This clear vessel holds 300 µL of sample for freezing; heights are from the finished tube's underside. A cap lands at 13.9 mm with a skirt edge 7.9 to 8.65 mm across; its two-start right-hand ridges (1.25 mm pitch, 15° flanks) stand 7.1 mm across in a 7.7 mm bore, and its soft plug ends at 15.1 mm, with a 6.5 mm bead at 17.5 mm needing 0.125 mm of squeeze a side and a flange at 18.05 mm needing 0.15 mm. A black foot 6.2 mm across and 2.6 mm high, a 1.1 mm strip and a 0.25 mm panel (122°, 4.65 to 12.1 mm) are fused on flush, the strip filling one of the rack's four slots, 7.2 mm across; expect 120 N mm, 0.95 bar, −196 to 121 °C and 5 million a year.

Medical PP stands the autoclave and moulds clear enough to show the liquid. At this volume it is injection moulded: one core forms the bore and the unbroken rim, and two slides form the thread.

The bore is 6.25 mm to give the bead its squeeze, with a lead-in to 6.55 mm that is wider than the bead. The rim stands at 18.2 mm, 0.15 mm into the flange. Outside, a 7.0 mm neck with ridges to 7.6 mm leaves 0.05 mm of play a side and a wall of 0.375 mm at the bore's top.

A shoulder 8.45 mm across stops the skirt. Below the plug there is room for 365 µL, so 327 µL of ice fits. The U bottom gathers the last drop.

Three ribs fill the remaining rack slots, pointed below to find them. They also pass through the foot's wall and key it. The panel's pocket leaves at least 0.45 mm of wall.

The model, in FreeCAD:

```python
"""Tube. Clear first shot."""

import FreeCAD as App
import Part
from FreeCAD import Vector
from math import radians, sin, sqrt, tan

TUBE_H = 18.2
SHOULDER_D, SHOULDER_Z = 8.45, 13.9  # the skirt lands here after the rim has sealed, and sets the flange's squeeze
SHOULDER_LAND = 0.1  # no feather edge
FLARE_Z, FLARE_R = 13.0, 4
BODY_TOP_D, BODY_LOW_D = 7.9, 7.25
STEP_D, STEP_Z = 6.3, 4.65
ROOT_R = 0.12  # inside corners
MOUTH_D, BORE_DRAFT = 6.25, 0.5  # sealing bore
MOUTH_LEAD_D, MOUTH_LEAD_H, MOUTH_R = 6.55, 0.5, 1  # a lead-in wider than the bead, blended into the bore
RIM_R = 0.05
KNEE_Z, KNEE_R = 7, 8  # where the bore turns into the U bottom
FLOOR_D, FLOOR_Z, FLOOR_R = 4.2, 0.85, 1.2  # inside of the U bottom
BOWL_TOP_D, BOWL_D, BOWL_Z, BOWL_R = 5.7, 5.3, 0.3, 1.6  # its outside, within the foot
PITCH, STARTS = 1.25, 2
NECK_D, NECK_CREST_D = 7.0, 7.6
SKIRT_CREST_D = 7.1
FLANK = 15
RIDGE_W = 0.5  # at the mean diameter
THREAD_Z, THREAD_H = 0.55, 3.2  # from the shoulder or the skirt's edge, and the neck's length at full depth
RIB_D, RIB_W, RIB_DRAFT = 7.2, 1.1, 0.02
RIB_CHAMFER_Z, RIB_TIP_Z, RIB_TIP_D, RIB_TIP_W = 2.2, 1.65, 6.5, 0.1
FOOT_TOP_D, FOOT_H = 6.2, 2.6
PANEL_TOP, PANEL_ARC = 12.1, 122
PANEL_T = 0.25
LEAD = PITCH * STARTS
MEAN_D = (NECK_CREST_D + SKIRT_CREST_D) / 2
ORIGIN, AXIS = Vector(0, 0, 0), Vector(0, 0, 1)


def body_r(z):
    """Outside radius of the tapered body at height z."""
    return (BODY_LOW_D + (BODY_TOP_D - BODY_LOW_D) * (z - STEP_Z) / (FLARE_Z - STEP_Z)) / 2


def path(*corners):
    """Edges through (x, z) corners. A third number is the radius that rounds the corner."""
    points = [Vector(corner[0], 0, corner[1]) for corner in corners]
    edges, start = [], points[0]
    for i in range(1, len(points) - 1):
        at = points[i]
        if len(corners[i]) == 3:
            r = corners[i][2]
            back = (points[i - 1] - at).normalize()
            ahead = (points[i + 1] - at).normalize()
            half = back.getAngle(ahead) / 2
            first, last = at + back * (r / tan(half)), at + ahead * (r / tan(half))
            middle = at + (back + ahead).normalize() * (r / sin(half) - r)
            edges.append(Part.LineSegment(start, first).toShape())
            edges.append(Part.Arc(first, middle, last).toShape())
            start = last
        else:
            edges.append(Part.LineSegment(start, at).toShape())
            start = at
    edges.append(Part.LineSegment(start, points[-1]).toShape())
    return edges


def section(*corners):
    """A face in the XZ plane, with the corners of a closed path."""
    return Part.Face(Part.Wire(path(*corners, corners[0])))


def rib():
    """One pointed rib, toward -Y."""
    core = section((0, RIB_TIP_Z), (RIB_TIP_D / 2, RIB_TIP_Z), (RIB_D / 2, RIB_CHAMFER_Z),
                   (BODY_LOW_D / 2, STEP_Z), (0, STEP_Z)).revolve(ORIGIN, AXIS, 360)
    side = [(RIB_TIP_W / 2, RIB_TIP_Z), (RIB_W / 2 - RIB_DRAFT, FOOT_H), (RIB_W / 2, STEP_Z)]
    blade = section(*side, *[(-x, z) for x, z in reversed(side)]).extrude(Vector(0, -BODY_LOW_D, 0))
    return core.common(blade)


def panel():
    """The curved side panel, centred on -Y and flush with the body."""
    low, top = body_r(STEP_Z), body_r(PANEL_TOP)
    face = section((low - PANEL_T, STEP_Z), (low, STEP_Z), (top, PANEL_TOP), (top - PANEL_T, PANEL_TOP))
    return face.rotated(ORIGIN, AXIS, -90 - PANEL_ARC / 2).revolve(ORIGIN, AXIS, PANEL_ARC)


def neck_thread():
    """The ridges of both starts, which run out at 45° at each end."""
    root, crest = NECK_D / 2 - ROOT_R, NECK_CREST_D / 2 + ROOT_R  # sunk into the wall, and cut back to the crest
    base, top = (RIDGE_W / 2 + (MEAN_D / 2 - r) * tan(radians(FLANK)) for r in (root, crest))
    helix = Part.makeHelix(LEAD, TUBE_H - SHOULDER_Z, MEAN_D / 2)
    helix.translate(Vector(0, 0, SHOULDER_Z))
    profile = Part.makePolygon([Vector(root, 0, SHOULDER_Z - base), Vector(crest, 0, SHOULDER_Z - top),
                                Vector(crest, 0, SHOULDER_Z + top), Vector(root, 0, SHOULDER_Z + base),
                                Vector(root, 0, SHOULDER_Z - base)])
    ridge = helix.makePipeShell([profile], True, True)
    r, z = NECK_CREST_D / 2, SHOULDER_Z + THREAD_Z
    envelope = section((0, z - r), (r, z), (r, z + THREAD_H), (0, z + THREAD_H + r)).revolve(ORIGIN, AXIS, 360)
    ridge = ridge.common(envelope)
    return [ridge.rotated(ORIGIN, AXIS, 360 * start / STARTS) for start in range(STARTS)]


def bore():
    """The room inside the tube: 375 µL under the shut cap, for 300 µL of sample or 327 µL of ice."""
    mouth = (MOUTH_D / 2, TUBE_H - MOUTH_LEAD_H)
    knee = (MOUTH_D / 2 - (mouth[1] - KNEE_Z) * tan(radians(BORE_DRAFT)), KNEE_Z)
    face = section((0, FLOOR_Z), (FLOOR_D / 2, FLOOR_Z, FLOOR_R), (*knee, KNEE_R), (*mouth, MOUTH_R),
                   (MOUTH_LEAD_D / 2, TUBE_H), (0, TUBE_H))
    return face.revolve(ORIGIN, AXIS, 360)


def tube_outside():
    """Bowl, body, flare and threaded neck, with three ribs and the panel's pocket."""
    body = path((0, BOWL_Z), (BOWL_D / 2, BOWL_Z, BOWL_R), (BOWL_TOP_D / 2, FOOT_H, ROOT_R), (FOOT_TOP_D / 2, FOOT_H),
                (STEP_D / 2, STEP_Z, ROOT_R), (BODY_LOW_D / 2, STEP_Z), (BODY_TOP_D / 2, FLARE_Z))
    low = Vector(BODY_TOP_D / 2, 0, FLARE_Z)
    high = Vector(SHOULDER_D / 2, 0, SHOULDER_Z - SHOULDER_LAND)
    chord = high - low
    sagitta = FLARE_R - sqrt(FLARE_R**2 - (chord.Length / 2)**2)
    middle = (low + high) * 0.5 + Vector(-chord.z, 0, chord.x).normalize() * sagitta
    flare = Part.Arc(low, middle, high).toShape()
    neck = path((SHOULDER_D / 2, SHOULDER_Z - SHOULDER_LAND), (SHOULDER_D / 2, SHOULDER_Z),
                (NECK_D / 2, SHOULDER_Z, ROOT_R), (NECK_D / 2, TUBE_H), (0, TUBE_H), (0, BOWL_Z))
    outside = Part.Face(Part.Wire(body + [flare] + neck)).revolve(ORIGIN, AXIS, 360)
    outside = outside.fuse([rib().rotated(ORIGIN, AXIS, angle) for angle in (90, 180, 270)])
    outside = outside.cut(panel())
    return outside.fuse(neck_thread())


part = tube_outside().cut(bore())
rim = [e for e in part.Edges if e.CenterOfMass.z > TUBE_H - 0.01]
result = part.makeFillet(RIM_R, rim)
Part.show(result)
```
